This pillar joins the two plates of a small gear frame at its inner end, and also carries the date pointer. Datum: top face of the lower plate.

- Lower plate: 2 mm thick, with a 3 mm square hole (corners R0.5), countersunk to 4.6 mm from below.
- Upper plate: underside at 15 mm, 1.5 thick, 3 mm round hole. It must come off for repair; a clock taper pin, 0.85 to 1.25 mm thick and 8 long, holds it down from above, lying across the arm.
- Pointer: steel wire with 4.7 mm of M2 thread, axis at 6 mm, pointing along the arm. It bends at about 1 N sideways at its tip, 109 mm from the pillar's axis.
- A gear's tips pass 5.8 mm from the pillar's axis, up to 2.2 mm high.

We build 100 models a year with one each. Dry indoor use.

A bumped pointer twists the pillar with 1 × 109 = 109 N mm, so a round tail could work loose and swing the pointer off its date. The tail is therefore a 2.96 mm square, riveted into the countersink. It is made 2.6 mm long and without a head; the 0.6 mm that stands out below the plate is upset and filed flush. That calls for ductile brass, C260, turned from bar with the square milled.

The body is 15 mm between shoulders. Its ends are 7 mm across to seat squarely on the plates, and they clear the gear by 2.3 mm. The waist narrows to 4.7 mm, which gives the pointer's M2 thread its full length in a tapped through hole at 6 mm.

On top, a 2.96 mm spigot stands 4.8 mm high. Its 1.25 mm cross hole begins 1.35 mm above the shoulder, 0.15 mm below the upper plate's face, so the taper pin bears on the plate and draws it down even if the sheet is a little thin. There is 2.2 mm of metal above the hole.

CAD program (OpenSCAD, mm):

```openscad
// Pointer pillar, drawn as riveted: before that, its tail is a plain square, 0.6 mm longer.

$fn = 96;

RUN = 0.04;
EDGE = 0.2;
LOWER_T = 2;
PILLAR_H = 15;
UPPER_T = 1.5;
PILLAR_D = 4.7;
PILLAR_END_D = 7;
STUD_D = 3;
STUD_L = 4.8;
PIN_HOLE = 1.25;
PIN_DRAW = 0.15;
PIN_H = PILLAR_H + UPPER_T - PIN_DRAW + PIN_HOLE / 2;
// a pillar's square tail and its head
TAIL_AF = 3;
TAIL_R = 0.5;
RIVET_D = 4.6;
POINTER_H = 6;
POINTER_M = 2;

thread = POINTER_M;
height = POINTER_H;

stud = (STUD_D - RUN) / 2;
end = PILLAR_END_D / 2;
waist = PILLAR_D / 2;
top = PILLAR_H + STUD_L;
rivet_h = RIVET_D / 2 - TAIL_AF / 4;
eps = 0.01;

// Points of the short counterclockwise arc of radius r from a to b
function arc(a, b, r, steps = 12) =
    let (
        d = b - a,
        l = norm(d),
        c = (a + b) / 2 + [-d.y, d.x] / l * sqrt(r * r - l * l / 4),
        from = atan2(a.y - c.y, a.x - c.x),
        to = atan2(b.y - c.y, b.x - c.x)
    )
    [for (i = [0 : steps])
        let (t = from + (to - from) * i / steps)
        c + r * [cos(t), sin(t)]];

module pillar() {
    rotate_extrude()
        polygon(concat(
            [[0, 0], [end, 0]],
            arc([end, 0.5], [2.7, 2], 4),
            [[waist, 3.3], [waist, PILLAR_H - 3.3]],
            arc([2.7, PILLAR_H - 2], [end, PILLAR_H - 0.5], 4),
            [
                [end, PILLAR_H],
                [stud, PILLAR_H],
                [stud, top - EDGE],
                [stud - EDGE, top],
                [0, top]
            ]
        ));
}

module tail() {
    translate([0, 0, -LOWER_T])
        linear_extrude(LOWER_T + eps)
            offset(r = TAIL_R)
                square(TAIL_AF - RUN - 2 * TAIL_R, center = true);
}

module rivet() {
    translate([0, 0, -LOWER_T])
        cylinder(h = rivet_h, r1 = RIVET_D / 2, r2 = TAIL_AF / 4);
}

module pointer_hole() {
    translate([0, 0, height])
        rotate([0, 90, 0])
            cylinder(h = 2 * PILLAR_END_D, d = thread, center = true);
}

module pin_hole() {
    translate([0, 0, PIN_H])
        rotate([90, 0, 0])
            cylinder(h = 2 * PILLAR_END_D, d = PIN_HOLE, center = true);
}

difference() {
    union() {
        pillar();
        tail();
        rivet();
    }
    pointer_hole();
    pin_hole();
}
```
